The service cover of an RF unit closes a case 540 x 292 mm and completes its shield. Positions are (x, y) in mm from the centre.

- Under it lie flat metal legs with M3 nuts at x ±141 and ±259, each on y ±38 and ±114, and at x 0 and ±190 on y ±135.
- Two knurled 5 mm pilot pins with 7 mm, 90° heads are pressed in at (±141, 100). They enter holes in the case and guide the cover straight off.
- At (45, 100) the closed cover holds down a safety switch's button with a few newtons.
- The outer face is wiped with alcohol, so nothing may stand proud of it.
- There is 2 mm of height for the cover.
- The case is in clean-room air, and the joints must stay conductive.
- Yearly need: 300.

All the legs and nuts are already on the case, so the cover needs no bends. It is a flat 540 x 292 mm sheet of 5052-H32, cut by laser, and uses the full 2 mm of height for stiffness.

The outer face must be smooth, so all 22 M3 screws are flush. Each countersink opens from 3.4 to 6.3 mm at 90°, which takes 1.45 mm and leaves a 0.55 mm land.

The two pilot pins have 5 mm holes for their knurls and 7 mm countersinks, 1 mm deep, so their heads are flush too.

The cut edges are brushed round for the hands that lift the cover. A clear conversion coat keeps the contact with the legs conductive and has no paint to flake.

CAD program (CadQuery, mm):

```python
"""Cover, drawn with its outer face down, on z = 0; the case lies on its +Z side."""

import cadquery as cq

WIDTH = 540
DEPTH = 292
SHEET = 2
COVER_PIN_D = 5
COVER_PIN_HEAD = 7
CLEAR = {2: 2.4, 2.5: 2.9, 3: 3.4, 4: 4.5, 5: 5.5, 6: 6.6}
COUNTERSINK = {2: 4.4, 2.5: 5.5, 3: 6.3, 4: 9.4}
UNDERSIDE = cq.Plane(origin=(0, 0, 0), xDir=(-1, 0, 0), normal=(0, 0, -1))


def both(places):
    """The places of the right-hand side, then their twins on the left."""
    return places + [(-x, y) for x, y in places]


END_X = 259
WALL_X = 141
KEY_HOLES = [(WALL_X, y) for y in (-26, 62, 100)]  # holes in the leg under the cover; only the last takes a cover pin
COVER_PINS = both(KEY_HOLES[-1:])
WALL_COVER, END_COVER = ([(x, y) for y in (-114, -38, 38, 114)] for x in (WALL_X, END_X))
FRONT_COVER, REAR_COVER = ([(x, y) for x in (-190, 0, 190)] for y in (-135, 135))
COVER_SCREWS = both(WALL_COVER + END_COVER) + FRONT_COVER + REAR_COVER

cover = (
    cq.Workplane("XY")
    .box(WIDTH, DEPTH, SHEET, centered=(True, True, False))
    .copyWorkplane(cq.Workplane(UNDERSIDE))
    .pushPoints(COVER_SCREWS)
    .cskHole(CLEAR[3], COUNTERSINK[3], 90)
    .pushPoints(COVER_PINS)
    .cskHole(COVER_PIN_D, COVER_PIN_HEAD, 90)
)

result = cover
```
